- Job: the pivot end of a hydraulic counterbalance cylinder, which hangs on a pin at the side of a robot's column and rocks as the arm moves.
- Datum: the pivot's centre, in the bearing's mid-plane.
- Bearing: spherical roller, 50 x 90 x 23 mm, with a grease groove round the middle of its outer ring.
- Lip seals: 62 x 80 x 10 on the column's side, 62 x 90 x 10 on the other.
- The column's face is 33 mm from the mid-plane.
- The cylinder's foot is a steel disc of 90 mm, square to the line of pull, with its face 64 mm from the centre. The joint is permanent.
- Pull: 38 kN in service, 49 kN in a fast stroke when hot, 63 kN when the safety disc bursts.
- Dust and washing water; greased in service. 400 a year.

A permanent joint to a steel foot under 63 kN points to welding, so the eye is S355, milled from a block.

It is a disc of 140 mm, 56 thick, which leaves 5 mm to the column. Beside the bearing the wall is 25 mm; at 63 kN the two sides carry about 21 MPa. One side is cut flat at 64 mm for the foot. The flat measures 57 x 56 mm. Along its two 56 mm edges the eye's round side leaves the foot at only 24 degrees, too narrow for a fillet to reach the root, so these edges are welded shut but not counted. The two 57 mm edges take some 555 N/mm at 63 kN. On a throat of 5 mm that is 111 MPa, where S355 allows about 250.

The bearing goes in from the outer side, into a seat 39.5 mm deep that also holds the 90 mm seal. From the column's side comes an 80 mm bore for the smaller seal. The step between the two bores is the bearing's shoulder.

The foot's weld lies 19 mm from the bearing's seat and would pull a finished seat out of round. So the eye is welded with both bores 2 mm small in diameter: 78 mm right through, widened to 88 mm for the first 38.5 mm from the outer side. After the foot is welded on, both are bored to size, and the shoulder is faced with the last 1 mm of depth. The program draws the eye in this finished state.

A 4 mm way leads from an M8 x 1 nipple, opposite the flat, to the bearing's grease groove.

The part in FreeCAD (millimetres):

```python
"""Rear eye."""

import math
import FreeCAD as App
import Part
from FreeCAD import Vector

LEAD_IN = 0.5
PRESS = 0.03


def turned(place, profile):
    """A revolved cutter from (radius, height) points, with z out of the metal at its place."""
    wire = Part.makePolygon([Vector(x, 0, z) for x, z in [(0, 0), *profile, (0, 0)]])
    tool = Part.Face(wire).revolve(Vector(0, 0, 0), Vector(0, 0, 1), 360)
    return tool.transformed(place.toMatrix())


def seat(place, size, depth):
    """A bore that fits, with a lead-in."""
    r = size / 2
    return turned(place, [(r + LEAD_IN, 0), (r, -LEAD_IN), (r, -depth), (0, -depth)])


def tap(place, size, depth, pitch):
    """A blind tapped hole with its core hole."""
    r = size / 2
    core, floor = r - pitch / 2, -depth - 2 * pitch
    point = math.tan(math.radians(20))
    return turned(place, [(r, 0), (r, -depth), (core, -depth), (core, floor), (0, floor - core * point)])


EYE_D = 140
EYE_T = 56
EYE_FLAT = 64

top = App.Placement(Vector(0, 0, EYE_T / 2), App.Rotation())
bottom = App.Placement(Vector(0, 0, -EYE_T / 2), App.Rotation(Vector(1, 0, 0), 180))
side = App.Placement(Vector(-EYE_D / 2, 0, 0), App.Rotation(Vector(0, 1, 0), -90))

eye = Part.makeCylinder(EYE_D / 2, EYE_T, Vector(0, 0, -EYE_T / 2))
eye = eye.cut(Part.makeBox(EYE_D, 2 * EYE_D, 2 * EYE_T, Vector(EYE_FLAT, -EYE_D, -EYE_T)))

# Both bores are drawn finished. They are left at 88 and 78, and the shoulder 1 mm high, until the foot is welded on
bearing = seat(top, 90 - 1.5 * PRESS, EYE_T / 2 + 11.5)
seal = seat(bottom, 80, 17)
grease_way = Part.makeCylinder(4 / 2, 26, Vector(-EYE_D / 2, 0, 0), Vector(1, 0, 0))
nipple = tap(side, 8, 8, 1)

for tool in (bearing, seal, grease_way, nipple):
    eye = eye.cut(tool)

result = eye.removeSplitter()
Part.show(result)
```
